Four C13 outlets in a power strip's front share one frame, which goes from outside through a 95.3 x 31.7 mm cut-out in a 1 mm wall; 8,000 are needed a year. Measured from the wall's outer face and the cut-out's centre, the outlets stand 23.8 apart, upright; each plug's shroud needs a groove of 21 x 29, 18 deep from the front, and a locking plug has barbs up to 5 wide that catch 4.5 behind the front, at the groove's short ends. A separate boss, 15.8 x 23 with two cut corners, comes into each outlet from behind on a foot of 19.6 x 25.4 x 2, and a back plate closes all four at 20 mm behind the wall's outer face, with 2.9 mm tapping screws at x -25 and 22.6, y ±12.4; its legs bear on the wall's inner face beside the cut-out's two ends, and so hold the frame against a pull. A hand may push or pull a plug with 100 N, and the tool may have no slides.

The frame sits next to live parts and takes a hand's load, so it is moulded in flame-retardant PA6-GF30.

A 97 x 34 flange, 2 mm thick, stays outside the wall and takes the push. The body behind it is 94.8 x 31.2, which gives 0.25 mm a side in the cut-out. Each groove ends on a 2 mm floor with an opening for the boss. A rebate behind the floor takes the foot, so a pull on the boss bears on the floor and not on a snap or glue.

The barbs need an undercut. Without slides, I make it with slots cored from behind through the groove's end walls, which shut off against the groove's own core. The grooves' cut corners leave solid material between neighbours, and the screw pilots go there with nearly 2 mm of wall round them. There are six pilots, of which the back uses four. The body, the grooves and the cores from behind have 0.6 degrees of draft.

CAD program (build123d, mm):

```python
"""Outlet block. The frame of four outlets, whose inserts come in from behind; z = 0 is the back of the flange."""

from build123d import *

OUTLET_PITCH = 23.8
FLANGE, FLANGE_T, LEAD_IN = (97, 34), 2, 0.6
BOSS, BOSS_CHAMFER, BOSS_R, BOSS_DEPTH = (15.8, 23), 4.8, 2.5, 18
GROOVE, GROOVE_CHAMFER, GROOVE_R = (21, 29), 6.4, 5
LATCH_W, LATCH_DEPTH = 5.5, 2.5  # slots in the groove's ends for the barbs of a locking cord
DRAFT = 0.6
FOOT, FOOT_T, FLOOR_T, INSERT_PLAY = (19.6, 25.4), 2, 2, 0.3  # an insert's foot lies behind the floor of its groove
BODY, BODY_DEPTH = (94.8, 31.2), BOSS_DEPTH - FLANGE_T + FLOOR_T + FOOT_T
PILOT_D, PILOT_AT = 2.4, (10.7, 12.4)
GANG = [(k - 1.5) * OUTLET_PITCH for k in range(4)]
PLAY = 0.8  # only a default, which this part does not use


def grown(size, by=PLAY):
    return size[0] + by, size[1] + by


def keyed(size, corner, radius):
    """The outline of a C13 face: two round corners, and two cut ones on the side of the earth."""
    with BuildSketch() as outline:
        Rectangle(*size)
        chamfer(outline.vertices().group_by(Axis.X)[-1], corner)
        fillet(outline.vertices().filter_by(lambda v: v.X > 0), radius / 2)
        fillet(outline.vertices().group_by(Axis.X)[0], radius)
    return outline.sketch


def outlet_grooves():
    """The room before a block's floor, in which its four inserts stand."""
    groove = keyed(GROOVE, GROOVE_CHAMFER, GROOVE_R)
    with BuildPart() as room:
        with BuildSketch(Plane.XY.offset(FLANGE_T)):
            with Locations([(x, 0) for x in GANG]):
                add(groove)
        extrude(amount=-BOSS_DEPTH, taper=DRAFT)
    return room.part


body, grooves, gang = keyed(BODY, 7, 5), outlet_grooves(), [(x, 0) for x in GANG]
rebate, opening = keyed(grown(FOOT, INSERT_PLAY), BOSS_CHAMFER, BOSS_R), keyed(grown(BOSS, INSERT_PLAY), BOSS_CHAMFER, BOSS_R)
with BuildPart() as block:
    with BuildSketch():
        RectangleRounded(*FLANGE, 0.8)
    extrude(amount=FLANGE_T)
    with BuildSketch():
        add(body)
    extrude(amount=-BODY_DEPTH, taper=DRAFT)
    add(grooves, mode=Mode.SUBTRACT)
    rim = block.faces().sort_by(Axis.Z)[-1].outer_wire()
    chamfer(block.edges().group_by(Axis.Z)[-1] - rim.edges(), LEAD_IN)
    for outline, depth in ((rebate, FOOT_T), (opening, FOOT_T + FLOOR_T)):
        with BuildSketch(Plane.XY.offset(-BODY_DEPTH)):
            with Locations(gang):
                add(outline)
        extrude(amount=depth, taper=DRAFT, mode=Mode.SUBTRACT)
    with BuildSketch(Plane.XY.offset(-BODY_DEPTH)):  # latch slots
        with Locations([(x, side * BODY[1] / 2) for x in GANG for side in (-1, 1)]):
            Rectangle(LATCH_W, BODY[1] - GROOVE[1] + 1)
    extrude(amount=BODY_DEPTH - LATCH_DEPTH, taper=DRAFT, mode=Mode.SUBTRACT)
    with BuildSketch(Plane.XY.offset(-BODY_DEPTH)):  # screw pilots
        with Locations([(x + PILOT_AT[0], side * PILOT_AT[1]) for x in GANG[:3] for side in (-1, 1)]):
            Circle(PILOT_D / 2)
    extrude(amount=BODY_DEPTH, taper=DRAFT, mode=Mode.SUBTRACT)

result = block.part
```
